Driven straight by a servo's motor, this wheel makes the first reduction, about 2.1 to 1, and passes on 0.023 N m at stall. The motor's pinion has nine teeth of module 0.3, 20 degree pressure angle and profile shift +0.4, and runs 4.275 mm away at up to 22,000 rpm. The wheel is carried by a hardened, toothed stub 3.03 mm across and 1.25 mm long, whose lower end runs 0.05 mm above an aluminium floor and whose upper end is a shoulder; the cover's wall is 4.5 mm from the axis. The shop's finest hob is module 0.3, the gears are greased, and 5,000 wheels are made a year.

Nine teeth and a ratio of 2.1 give 19 teeth. A finer pitch would allow more on the same diameter, but it would not match the pinion, and the shop has no hob below module 0.3. A shift of -0.15 brings the pair to the 4.275 mm centre distance. The wheel is then 6.21 mm across.

It is 1.2 mm wide on a 1.25 mm stub. Pushed up to the shoulder, it ends 0.05 mm short of the stub's end, so the pinion takes the rubbing on the floor and the wheel stays clear.

The bore is ground to 3.0 mm, 0.03 mm under the stub, with 0.1 mm lead-ins. It leaves a 0.93 mm rim under the teeth to bear the press fit.

The tooth force is under 10 N, so 42CrMo4 tempered to 45 HRC suffices.

The model, in build123d:

```python
"""Wheel 1."""

from math import acos, cos, degrees, pi, radians, sin, tan
from typing import NamedTuple
from build123d import *

class Teeth(NamedTuple):
    module: float
    count: int
    shift: float
    topping: float = 0  # the tips are turned back so far, which leaves them a land
    backlash: float = 0.015

    @property
    def tip_d(self):
        return self.module * (self.count + 2 + 2 * self.shift) - 2 * self.topping

    @property
    def root_d(self):
        return self.module * (self.count - 2.5 + 2 * self.shift)


PRESSURE_ANGLE = 20
WHEEL_1 = Teeth(0.3, 19, -0.15)  # 23 teeth of module 0.25 are finer than the finest hob


def polar(origin, length, angle):
    return (origin[0] + length * cos(radians(angle)), origin[1] + length * sin(radians(angle)))


BORE_EDGE = 0.1  # lead-in of small bores
SMALL_BORE = 3
WHEEL_1_T = 1.2


def edges_at(part, z):
    return part.edges().filter_by_position(Axis.Z, z - 0.001, z + 0.001).filter_by(Plane.XY)


def rounds_at(part, z, d):
    return [e for e in edges_at(part, z).filter_by(GeomType.CIRCLE) if abs(2 * e.radius - d) < 0.001]


def gear_outline(teeth):
    """Involute teeth with round roots; one tooth points along +X."""
    angle = radians(PRESSURE_ANGLE)
    base, tip, root = teeth.module * teeth.count / 2 * cos(angle), teeth.tip_d / 2, teeth.root_d / 2
    thickness = teeth.module * (pi / 2 + 2 * teeth.shift * tan(angle)) - teeth.backlash
    involute = lambda a: tan(a) - a
    half = lambda r: degrees(thickness / (teeth.module * teeth.count) + involute(angle) - involute(acos(min(base / r, 1))))
    foot, pitch = root + 0.25 * teeth.module, 360 / teeth.count
    radii = [foot + (tip - foot) * k / 5 for k in range(6)]
    with BuildSketch() as outline:
        with BuildLine():
            for turn in (k * pitch for k in range(teeth.count)):
                rise = [polar((0, 0), r, turn - half(r)) for r in radii]
                fall = [polar((0, 0), r, turn + half(r)) for r in reversed(radii)]
                Spline(rise)
                ThreePointArc(rise[-1], polar((0, 0), tip, turn), fall[0])
                Spline(fall)
                ThreePointArc(fall[-1], polar((0, 0), max(root, foot - foot * radians(pitch / 2 - half(foot)) * 0.7), turn + pitch / 2), polar((0, 0), foot, turn + pitch - half(foot)))
        make_face()
    return outline.sketch


teeth = WHEEL_1
width = WHEEL_1_T
bore = SMALL_BORE

with BuildPart() as gear:
    extrude(gear_outline(teeth), amount=width)
    Hole(bore / 2)
    chamfer(rounds_at(gear, 0, bore) + rounds_at(gear, width, bore), BORE_EDGE)

result = gear.part
```
